Requirements for the side cover of a robot's forearm, which hides a small belt drive on one side and the wrist motor's leads on the other:

- Seat: a flat face, measured here from the wrist axis. It runs back to x = −170 mm, is 86 mm high as far forward as x = −73 mm, then narrows in a tangent to a 39 mm radius round the axis.
- Threads: M3 at (32, 0), (−65, ±37) and (−164, ±37) mm. The first lies under the 3 mm flange of a wrist bearing stub, flush with the face.
- Contents: shafts and pulleys up to 9 mm above the face, and screw heads 3 mm high on a 64 mm circle round the wrist axis.
- The same cover serves left and right, 800 a year.
- It moves with the arm at up to 300°/s, in dry rooms, and carries nothing.

The cover rides far out on the arm, so it should be light, and 800 a year justify a mould. I take ABS with a 2.5 mm wall. Being symmetric about the forearm's centre line, one shape fits both sides.

It stands 13 mm high, which leaves 10.5 mm under the crown and 1.5 mm over the highest shaft. Near the rim it slopes quickly, yet it still clears the 3 mm screw heads round the wrist.

Four screws hold the wide end, two at the back corners and two where the taper starts. The fifth holds the tip and needs a longer screw, as it passes through the stub's flange. Each head sits on 3 mm of plastic in a pocket that opens to the nearest edge, so a straight key reaches it and the pocket needs no slide in the mould.

The model, in CadQuery:

```python
"""Forearm cover. Its seat is z = 0, and the wrist axis stands at x = FORE_L, y = 0."""

import math
import cadquery as cq

FORE_L = 270
M3_CLEAR = 3.4
M3_HEAD = 5.5
FORE_COVER_H = 13
COVER_WALL = 2.5
COVER_SEAT = 3
FORE_X = 100
FORE_Z = 43
TIP_R = 39
FORK_X = 197
WRIST_PCD = 64
FORE_COVER_SCREWS = [(FORE_L + WRIST_PCD / 2, 0, 0), *[(FORE_X + 6, s * (FORE_Z - 6), s * 135) for s in (1, -1)],
                     *[(205, s * (FORE_Z - 6), s * 90) for s in (1, -1)]]


def mirrored(half):
    """The corners of an outline that is symmetric about its u axis, from those of one half."""
    return [*half, *[(x, -y) for x, y in half[::-1]]]


def fore_side(inset=0):
    """Side view of the forearm and its covers: level to the fork, then tangent to the tip."""
    run = FORE_L - FORK_X
    fall = math.atan2(FORE_Z, run) - math.asin(TIP_R / math.hypot(run, FORE_Z))
    r, z = TIP_R - inset, FORE_Z - inset
    tip, knee = (FORE_L + r * math.sin(fall), r * math.cos(fall)), FORK_X - inset * math.tan(fall / 2)
    side = (
        cq.Workplane("XY")
        .polyline(mirrored([tip, (knee, z), (FORE_X + inset, z)]))
        .threePointArc((FORE_L + r, 0), tip)
        .close()
    )
    side = side.newObject([side.val().fillet2D(300 - inset, side.vertices(">>X[1]").vals())])
    return side.val().fillet2D(max(6 - inset, 3), side.vertices("<X").vals())


def cover_body(height, wall=0):
    """A cover on z = 0: a short skirt, a sloping shoulder and a flat crown; with a wall, the room under it."""
    rows = [(0, 0, 3), (0.4, 0.2, 14), (1.8, 0.42, 32), (4.4, 0.66, 44), (7.4, 0.86, 55), (10, 0.96, 72), (13, 1, 87)]  # inset, share of the height, slope
    wires = []
    for inset, share, slope in rows:
        a = math.radians(slope)
        z = share * height - (wall * math.sin(a) if share else 0)
        wires.append(fore_side(inset + wall * math.cos(a)).moved(cq.Location((0, 0, z))))
    return cq.Workplane(obj=cq.Solid.makeLoft(wires))


def cover_scallops(screws, wall=0):
    """The open pockets for the cover's screw heads; with a wall, the bosses under them."""
    r = M3_HEAD / 2 + 1.5 + wall
    pocket = (
        cq.Workplane("XY", origin=(6, 0, -1 if wall else COVER_SEAT))
        .slot2D(12 + 2 * r, 2 * r)
        .extrude(20, taper=-8)
        .val()
    )
    return cq.Compound.makeCompound(
        [pocket.moved(cq.Location((x, y, 0), (0, 0, 1), way)) for x, y, way in screws]
    )


screw_holes = (
    cq.Workplane("XY", origin=(0, 0, -1))
    .pushPoints([(x, y) for x, y, _ in FORE_COVER_SCREWS])
    .circle(M3_CLEAR / 2)
    .extrude(COVER_SEAT + 2)
)
body = cover_body(FORE_COVER_H).cut(cover_scallops(FORE_COVER_SCREWS)).cut(screw_holes)
room = cover_body(FORE_COVER_H, COVER_WALL).cut(cover_scallops(FORE_COVER_SCREWS, COVER_WALL - 0.8))

result = body.cut(room)
```
